- We need 2,000 a year of the pipe that joins the two end pieces of an ultra-high-vacuum spacer.
- Datum: floor of the first socket. The second socket's floor faces it at 114.6 mm.
- Both sockets are 38.3 mm in diameter with a 0.3 mm root radius. Beyond each floor the passage continues at 34.9 mm.
- Both joints are permanent and vacuum-tight, and must leave no gas pocket open to the vacuum.
- A loose ring with a 39.6 mm bore slides along the outside by hand.
- Loads: 1 bar from outside, and 250 N sideways at 120 mm from the datum, with the first end held.
- Bakes at 450 °C. The outside should be evenly matt; the shop has a tumbler but no blasting cabinet.

Drawn 304 tube of 38.1 mm fits the sockets with 0.2 mm of play and needs no turning outside. A 1.6 mm wall brings the bore to 34.9, flush with the passages, so each end can be fused to its socket floor from inside. A 1.2 mm wall would leave a 0.4 mm ledge at each seam.

The loads are light for this wall: 30 Nm on a section modulus of 1,607 mm³ is 19 MPa, and the outside pressure adds 1.2 MPa of hoop stress.

The tube is sawn long and both ends are faced square to 114.6 mm, since any gap at the floor spoils a weld without filler. The outer edges get a 0.2 mm chamfer so that a centred tube clears the sockets' root radius. The inner edges stay sharp, because they are the metal that melts. Tumbling with the ends plugged makes the outside matt and leaves the bore alone.

CAD program (FreeCAD, mm):

```python
"""Tube."""

import FreeCAD as App
import Part
from FreeCAD import Vector

LENGTH = 125.2          # whole spacer, between the planes where its two ends mate
EDGE_BREAK = 0.2        # chamfer on the outer edge of each end
TUBE_D = 38.1
TUBE_WALL = 1.6
SETBACK = 5.3           # from each of those planes to the tube's end
TUBE_L = LENGTH - 2 * SETBACK

outer = Part.makeCylinder(TUBE_D / 2, TUBE_L)
# The outer edges clear the sockets' corners; the inner ones stay square for the welds.
rims = [e for e in outer.Edges if isinstance(e.Curve, Part.Circle)]
outer = outer.makeChamfer(EDGE_BREAK, rims)
bore = Part.makeCylinder(TUBE_D / 2 - TUBE_WALL, TUBE_L + 2, Vector(0, 0, -1))
tube = outer.cut(bore)

result = tube
Part.show(result)
```
